Two halves of a machine track meet end to end, and this part holds them in line. One goes on each outer side of the track.

Measure along the track from the joint, and up or down from the beam's middle. On each side of the joint a steel pad, 80 high and 12 thick, runs from 8 to 128. A groove 40 wide and 4 deep runs along its middle. Each pad has M8 threads at 23, 53, 83 and 113, in rows at ±29, and room for 8 mm pins at 23 and 113 on the middle line.

The nearest feet stand 150 either side of the joint, and about 900 N may roll across between them. Each foot is 50 wide along the track, so it begins at 125. It reaches out past this part, with its top 40 below the beam's middle. Nothing may stand proud of the outer face, where a bracket is later fitted on one side. The bracket's four M8 screws pass through this part into the threads at 83 and 113 of one pad. The halves must return to the same line after being taken apart. 400 are needed yearly.

Alignment is the job; strength comes easily. The bending moment is 900 × 300/4 = 68 N m, and a section 15 thick and 80 high sees 68,000/(15 × 80²/6) = 4 MPa.

A bar of S235, 246 long, covers both pads to within 5 mm of their ends and leaves 2 mm to each foot. At 252 each end would reach 1 mm over a foot with no gap beneath, and a bar rolled slightly over 80 would strike the feet before its key enters the groove. The outermost counterbores keep 2.5 mm of steel to the plate's ends. I mill a key along its back, 39.9 wide for the 40 groove, which sets the height. It is 3.5 high in a groove 4 deep, so the flat faces bear and not the key's top.

Sixteen M8 screws clamp the plate; on the bracket's side four of them are the bracket's own, longer ones, and those four holes stay empty until it is fitted. The counterbores are 8 deep, so the other heads end flush and leave 7 mm of steel under them. Four 8 mm dowel holes are reamed once the halves are in line. They bring that line back after dismantling, which screws in 9 mm holes cannot do.

The model, in OpenSCAD:

```openscad
// Splice plate.

$fn = 96;
eps = 0.01;

CLEAR = 9;  // M8
SINK = 15;  // counterbore for an M8 ISO 4762 head
HEAD = 8;

function row(count, pitch, middle = 0) =
    [for (k = [0 : count - 1]) middle + pitch * (k - (count - 1) / 2)];

function grid(us, vs) = [for (u = us, v = vs) [u, v]];

BEAM = 80;
KEY_W = 40;
KEY_H = 4;
PAD_ROWS = row(2, 58);
PAD_PITCH = 30;
PAD_FIRST = 23;
PAD_HOLES = grid(row(4, PAD_PITCH), PAD_ROWS);
PAD_DOWELS = grid(row(2, 3 * PAD_PITCH), [0]);
PAD_Y = PAD_FIRST + 1.5 * PAD_PITCH;
SPLICE_L = 246;  // ends 2 short of each foot
SPLICE_T = 15;
SPLICE_DOWEL = 8;
SPLICE_HOLES = [for (y = [-PAD_Y, PAD_Y], p = PAD_HOLES) [y + p[0], p[1]]];
SPLICE_DOWELS = [for (y = [-PAD_Y, PAD_Y], p = PAD_DOWELS) [y + p[0], p[1]]];

module bore(d, a, b, at) {
    for (p = at)
        translate([p[0], p[1], a])
            cylinder(d = d, h = b - a);
}

// A screw hole, counterbored down to where the head bears.
module sunk(face, head, end, at) {
    bore(CLEAR, end - eps, face + eps, at);
    bore(SINK, head, face + eps, at);
}

module block(size, z0, z1) {
    translate([-size[0] / 2, -size[1] / 2, z0])
        cube([size[0], size[1], z1 - z0]);
}

difference() {
    union() {
        block([SPLICE_L, BEAM], 0, SPLICE_T);
        block([SPLICE_L, KEY_W - 0.1], 0.5 - KEY_H, 1);
    }
    sunk(SPLICE_T, SPLICE_T - HEAD, 0, SPLICE_HOLES);
    bore(SPLICE_DOWEL, -KEY_H, SPLICE_T + eps, SPLICE_DOWELS);
}
```
